This is the first moving link of a small robot arm, from the turning base up to the horizontal shoulder joint.

Heights are from the counter, depths from the column's axis. Both joints are cartridges of 80 mm diameter. Each bears on a stop 34 mm behind its output face, held by six M3 screws on a 74 mm circle. Its motor is 62 mm across; a 63.5 mm board ends 84 mm behind the face. J1 faces down at height 17. J2's axis is at height 195, and its face is 13 mm forward.

The base's rim has a 90 mm bore up to height 32, with a light ring on it up to 37.4. The next link turns from 14 mm forward outward, and reaches 81 mm below J2's axis in front of your part. Beyond 67 mm from J2's axis it also reaches back beside your part, as near as 52 mm to the column's axis. A cable joins both boards. A rear cover closes J2 and gives access. Each joint peaks at 70 N·m. Indoors, 150 a year.

Two crossed cartridges with a cable between them need a hollow body that opens downward, forward and backward. Investment casting in A356 forms those hollows with no draft. Milling would start from a large block and struggle to reach inside.

The column is 100 mm across, which leaves about 10 mm of metal round the inner end of J1's 80 mm seat. Both seats are bored after casting, with a stop 34 mm behind each output face and six M3 threads in it.

The column proper starts at height 38, just over the light ring. Below it an 88 mm skirt with a 4 mm wall turns inside the base's 90 mm rim and hides the gap. In front, the body is cut back to 12 mm, so the next link passes with 2 mm of air. The cut ends 82 mm below J2's axis. The radius in its inner corner is only 2 mm: it ends 14 mm forward, where the next link begins, and leaves 1 mm of air under that link's reach. An 8 mm radius would be in the way: 14 mm forward, it would begin 79.3 mm below the axis, 1.7 mm inside the next link's reach, so the two would touch at the ends of J2's travel.

The back is open from 58 mm behind the axis, where three M2.5 threads take the cover. A slot inside leads the cable from J1 to J2.

CAD program (build123d, mm):

```python
"""Shoulder. The origin is where J2's axis meets the column's, 195 mm over the counter; X points up and Z forward."""

import math
from bisect import bisect
from functools import cache
from itertools import accumulate
from types import SimpleNamespace
from build123d import *

SHOULDER_H = 195
J1_FACE = 17
COLUMN_FOOT = 38
J2_FACE = 13
COVER_SCREW = 2.5


def cartridge(**j):
    """The stations along a cartridge's axis, from the catalogue sizes of its parts."""
    j = SimpleNamespace(**j)
    j.ring = -5 - j.spline_t
    j.back = j.ring - j.bearing_t - 3
    j.seat = j.back - 4
    j.stator_z = j.back - 7
    j.can_end = j.stator_z - j.motor_l - 2
    j.brake_z = j.can_end - 5
    j.brake_end = j.brake_z - j.brake_l
    j.shaft_end = j.brake_end - 2.5
    j.board_z = j.brake_end - 7
    j.board_r = j.can_r + 1.25 * j.fix_d
    return j


J17 = cartridge(size=17, ratio=120, outer=40, flange=31, spline_t=7, bearing_t=15, cam=20.9, out_r=27, out_d=4, out_n=6, out_a=0, fix_r=37, fix_d=3, pilot=12, dowel=(0, 20), tube=6,
                stub=8, journal=8.5, race=13, core=11, magnet=14.7, stator=25, motor_l=20, can=31, can_r=28, brake_l=11, floor=7)
SHOULDER_ROWS = [(-157, -50, 50, -50, 50, 2, 0), (-125, -50, 50, -50, 50, 2, 0), (-98, -50, 50, -51, 50, 2, 0), (-82, -50, 50, -55, 46, (2, 2.3), 0), (-62, -50, 50, -69, 36, (2.6, 3.2), 0),
                 (-36, -50, 50, -82, 32, (3, 4.2), 0), (-4, -50, 50, -85, 32, (3, 4.5), 0), (50, -50, 50, -85, 32, (3, 4.5), 0)]
SHOULDER_STEP, SHOULDER_CAP_Z, SHOULDER_SCREWS = -82, -58, [(40, 0), (-36, -30), (-36, 30)]
PITCH = {2: 0.4, 2.5: 0.45, 3: 0.5, 4: 0.7, 5: 0.8, 6: 1, 8: 1.25, 12: 1.75}
CUT = Mode.SUBTRACT


def outline(corners):
    """A flat face through corners (u, v) or (u, v, radius)."""
    points, ends, edges = [Vector(*c[:2]) for c in corners], [], []
    for k, (p, c) in enumerate(zip(points, corners)):
        if len(c) < 3 or not c[2]:
            ends.append((p, None, p))
            continue
        a, b = (points[k - 1] - p).normalized(), (points[(k + 1) % len(points)] - p).normalized()
        half = math.acos(a.dot(b)) / 2
        ends.append((p + a * (c[2] / math.tan(half)), p + (a + b).normalized() * (c[2] / math.sin(half) - c[2]), p + b * (c[2] / math.tan(half))))
    for (start, middle, end), following in zip(ends, ends[1:] + ends[:1]):
        if middle is not None:
            edges.append(Edge.make_three_point_arc(start, middle, end))
        if (following[0] - end).length > 1e-6:
            edges.append(Edge.make_line(end, following[0]))
    face = Face(Wire(edges))
    return face if face.normal_at().Z > 0 else -face


def box(u0, u1, v0, v1, r=0):
    """A rectangle between its edges, with round corners."""
    return outline([(u0, v0, r), (u1, v0, r), (u1, v1, r), (u0, v1, r)])


def disc(r, u=0, v=0):
    return Face(Wire.make_circle(r, Plane((u, v, 0))))


def on_x(x):
    """A plane across X: u is y, v is z."""
    return Plane.YZ.offset(x)


def on_y(y):
    """A plane across Y that faces the viewer: u is x, v is z."""
    return Plane.XZ.offset(-y)


def on_z(z):
    return Plane.XY.offset(z)


def along_x(sketch, x0, x1, mode=Mode.ADD):
    extrude(on_x(x0) * sketch, amount=x1 - x0, dir=(1, 0, 0), mode=mode)


def along_y(sketch, y0, y1, mode=Mode.ADD):
    extrude(on_y(y0) * sketch, amount=y1 - y0, dir=(0, 1, 0), mode=mode)


def along_z(sketch, z0, z1, mode=Mode.ADD):
    extrude(on_z(z0) * sketch, amount=z1 - z0, dir=(0, 0, 1), mode=mode)


def turned(profile, mode=Mode.ADD, at=Plane.XY):
    """Revolves corners (radius, z) about the plane's normal."""
    revolve(at.location * (Plane.XZ * outline(profile)), Axis(at.origin, at.z_dir), mode=mode)


def ring(r0, r1, z0, z1, mode=Mode.ADD, at=Plane.XY):
    turned([(r0, z0), (r1, z0), (r1, z1), (r0, z1)], mode, at)


def holes(plane, spots, d, depth):
    """Holes into the face on that plane, against its normal."""
    with Locations(*[plane.location * Pos(*s) for s in spots]):
        Cylinder(d / 2, depth, align=(Align.CENTER, Align.CENTER, Align.MAX), mode=CUT)


def tapped(plane, spots, d, depth):
    """Blind threads, with the tap drill's run-out under them."""
    holes(plane, spots, d, depth)
    holes(plane, spots, d - PITCH[d], depth + 2 * PITCH[d] + 0.5)


def flipped(plane):
    """The same plane seen from behind, with u kept."""
    return Plane(plane.origin, plane.x_dir, -plane.z_dir)


def circle(r, count, start=0):
    return [(r * math.cos(math.radians(start + k * 360 / count)), r * math.sin(math.radians(start + k * 360 / count))) for k in range(count)]


def section(x, y0, y1, z0, z1, n, mid, slope, side):
    """The outline across X at x: y0 to y1 wide at height mid, z0 to z1 high. n: 2 an ellipse, 3 full, 6 nearly square; (above, below) if they differ. Both halves lean in from mid by slope, the draft."""
    y, half, edges = (y0 + y1) / 2, (y1 - y0) / 2, []
    for high, power in zip((z1 - mid, z0 - mid), n if isinstance(n, tuple) else (n, n)):
        if abs(high) < 1e-6:
            edges.append(Edge.make_line((x, y1, mid), (x, y0, mid)))
            continue
        lean = min(slope * abs(high), 0.6 * half)
        turns = [k * math.pi / 400 for k in range(401)]
        rise = [abs(math.sin(t)) ** (2 / power) if 0 < k < 400 else 0 for k, t in enumerate(turns)]
        fine = [Vector(x, y + (half - lean * r) * math.copysign(abs(math.cos(t)) ** (2 / power), math.cos(t)), mid + high * r) for t, r in zip(turns, rise)]
        run = [0, *accumulate((b - a).length for a, b in zip(fine, fine[1:]))]
        spots = [(bisect(run, s := run[-1] * k / 12) - 1, s) for k in range(1, 12)]
        points = [fine[0], *(fine[i] + (fine[i + 1] - fine[i]) * ((s - run[i]) / (run[i + 1] - run[i])) for i, s in spots), fine[-1]]
        ways = [Vector(0, -lean, way * high).normalized() * (run[-1] / 12) for way in (1, -1)]
        edges.append(Edge.make_spline(points, ways, parameters=list(range(13)), scale=False))
    return Wire([edges[side < 0], Edge.make_line((x, y0, mid), (x, y1, mid))] if side else edges)


def rounded(s, depth, how):
    """Rows that close the end s over depth: a "dome", a barrel about "y" or "z" (which narrows at its tip, for draft), or "flat" with an edge of that radius."""
    x, y0, y1, z0, z1, n, mid = s
    y, out = (y0 + y1) / 2, []
    for f in (0.12, 0.2, 0.3, 0.4, 0.5, 0.6, 0.7, 0.8, 0.87, 0.93, 0.97, 0.99, 1):
        fy, fz = {"dome": (f, f), "y": (1, f), "z": (f, 1 - (1 - f) ** 4 * 1.3), "flat": (1, 1)}[how]
        edge = abs(depth) * (1 - f) * (how == "flat")
        out.append((x + depth * (1 - math.sqrt(1 - f * f)), y + (y0 - y) * fy + edge, y + (y1 - y) * fy - edge, mid + (z0 - mid) * fz + edge, mid + (z1 - mid) * fz - edge, n, mid))
    return out


def even(rows):
    """Rows at even steps, on curves that pass through the given ones and never overshoot them: a loft through uneven sections bulges."""
    flat = [(*r[:5], *(r[5] if isinstance(r[5], tuple) else (r[5], r[5])), r[6]) for r in rows]
    steps = [math.hypot(b[0] - a[0], max(abs(v - u) for u, v in zip(a[1:5], b[1:5]))) for a, b in zip(flat, flat[1:])]
    rates = [[(v - u) / h for u, v in zip(a, b)] for a, b, h in zip(flat, flat[1:], steps)]
    slopes = [rates[0], *([2 * p * q / (p + q) if p * q > 0 else 0 for p, q in zip(a, b)] for a, b in zip(rates, rates[1:])), rates[-1]]
    out, count = [], min(max(round(sum(steps) / 15), 20), 40)
    for i in range(count):
        s, k = i * sum(steps) / (count - 1), 0
        while k < len(steps) - 1 and s > steps[k]:
            s, k = s - steps[k], k + 1
        t, h = s / steps[k], steps[k]
        r = [(1 + 2 * t) * (1 - t) ** 2 * a + t * (1 - t) ** 2 * h * p + t * t * (3 - 2 * t) * b + t * t * (t - 1) * h * q for a, b, p, q in zip(flat[k], flat[k + 1], slopes[k], slopes[k + 1])]
        out.append((*r[:5], (r[5], r[6]), r[7]))
    return out


def laid(rows, wall, start, end, past):
    rows = [(*r[:5], r[5] if len(r) > 5 else 2.5, r[6] if len(r) > 6 else (r[3] + r[4]) / 2) for r in rows]
    if wall:
        slope = lambda k, i: (rows[min(k + 1, len(rows) - 1)][i] - rows[max(k - 1, 0)][i]) / (rows[min(k + 1, len(rows) - 1)][0] - rows[max(k - 1, 0)][0])
        rows = [(r[0], *(r[i] + wall * math.hypot(1, slope(k, i)) * (1 if i % 2 else -1) for i in range(1, 5)), *r[5:]) for k, r in enumerate(rows)]
    for way, how in ((1, start), (-1, end)):
        first, rest = (rows[0], rows[1:]) if way > 0 else (rows[-1], rows[-2::-1])
        first = (first[0] + way * (wall if how else -past * bool(wall)), *first[1:])
        rows = ((rounded(first, way * max(how[0] - wall, 1), how[1]) if how else [first]) + rest)[::way]
    return even(rows)


def body(rows, wall=0.0, start=None, end=None, side=0, past=1.0, draft=1.5, at=Plane.XY):
    """A smooth solid along X through rows (x, y0, y1, z0, z1, n, mid); n and mid may be left off; mid = z0 (a flat bottom) is for solid bodies with square or dome ends only.
    start, end: (depth, "dome", "y", "z" or "flat") closes that end inside the first or last x, round or with an edge radius, and the next row lies further in than depth; None cuts it square and leaves it open.
    With wall: the room inside, which runs past an open end. side: 1 or -1 gives only what lies above or below mid; a room then reaches 1 past it, so that a half shell is the one less the other. at: where X, Y and Z lie."""
    rows = [(*r[:6], r[6] - side * bool(wall)) for r in laid(rows, wall, start, end, past)]
    near = [(rows[max(k - 1, 0)], rows[min(k + 1, len(rows) - 1)]) for k in range(len(rows))]
    steep = [min(math.hypot(1, max(abs(b[1] - a[1]), abs(b[2] - a[2])) / (b[0] - a[0])), 4) for a, b in near]
    return Solid.make_loft([at * section(*r, math.tan(math.radians(draft)) * s, side) for r, s in zip(rows, steep)])


def fix_spots(j):
    return circle(j.fix_r, 6)


def roll_plane(x, way=1):
    """The frame of a cartridge whose axis runs along the link."""
    return Plane((x, 0, 0), x_dir=(0, 1, 0), z_dir=(way, 0, 0))


def pitch_plane(x, z):
    return Plane((x, 0, z), x_dir=(0, 1, 0), z_dir=(0, 0, 1))


def seat(j, at, stock, reach=80):
    """The bore and shoulder that take a cartridge, with a lead-in."""
    r = j.outer - stock
    turned([(0, j.seat + stock), (r, j.seat + stock), (r, -1.9), (r + 0.9, -1), (r + 0.9, reach), (0, reach)], at=at)


J1_AT = roll_plane(J1_FACE - SHOULDER_H, -1)
J2_AT = pitch_plane(0, J2_FACE)


@cache
def shoulder_body(wall=0.0):
    return body(SHOULDER_ROWS, wall, end=(50, "z"), draft=0)


@cache
def shoulder_blank(stock=0.0):
    with BuildPart() as p:
        add(shoulder_body())
        ring(0, 44, J1_FACE - COLUMN_FOOT, -1, at=J1_AT)  # skirt inside the base
    return p.part


@cache
def shoulder_reliefs(stock=0.0):
    with BuildPart() as front:
        along_y(outline([(SHOULDER_STEP, J2_FACE - 1, 2), (70, J2_FACE - 1), (70, 70), (SHOULDER_STEP, 70)]), -60, 60)  # a radius of 5 or more would touch the next link
        seat(J17, J2_AT, stock, 40)
    with BuildPart() as rear:
        along_z(box(-110, 70, -60, 60), -100, SHOULDER_CAP_Z)
        along_z(disc(J17.can + 1.5), SHOULDER_CAP_Z, J2_FACE + J17.seat + stock)
        along_z(disc(40) - [disc(5, *s) for s in SHOULDER_SCREWS], SHOULDER_CAP_Z, -34)
        along_z(box(-56, -20, -12, 12, 6), SHOULDER_CAP_Z, -25)  # cable way from the column
    with BuildPart() as end:
        seat(J17, J1_AT, stock, 20)
        extrude(J1_AT.offset(J17.seat + stock) * (disc(39) - [disc(4, *s) for s in fix_spots(J17)]), amount=57 + stock, dir=(1, 0, 0))  # the board passes the bosses by 1.25
        along_x(disc(31) & box(-40, 40, -40, 5), -88, -46)
    return front.part, rear.part, end.part


@cache
def make_shoulder():
    """The column with J1 inside, and the barrel of J2 behind the upper arm."""
    with BuildPart() as p:
        add(shoulder_blank())
        for relief in shoulder_reliefs():
            add(relief, mode=CUT)
        for at in (J1_AT, J2_AT):
            tapped(at.offset(J17.seat), fix_spots(J17), J17.fix_d, 9)
        tapped(flipped(on_z(SHOULDER_CAP_Z)), SHOULDER_SCREWS, COVER_SCREW, 6)
    return p.part


result = make_shoulder()
```
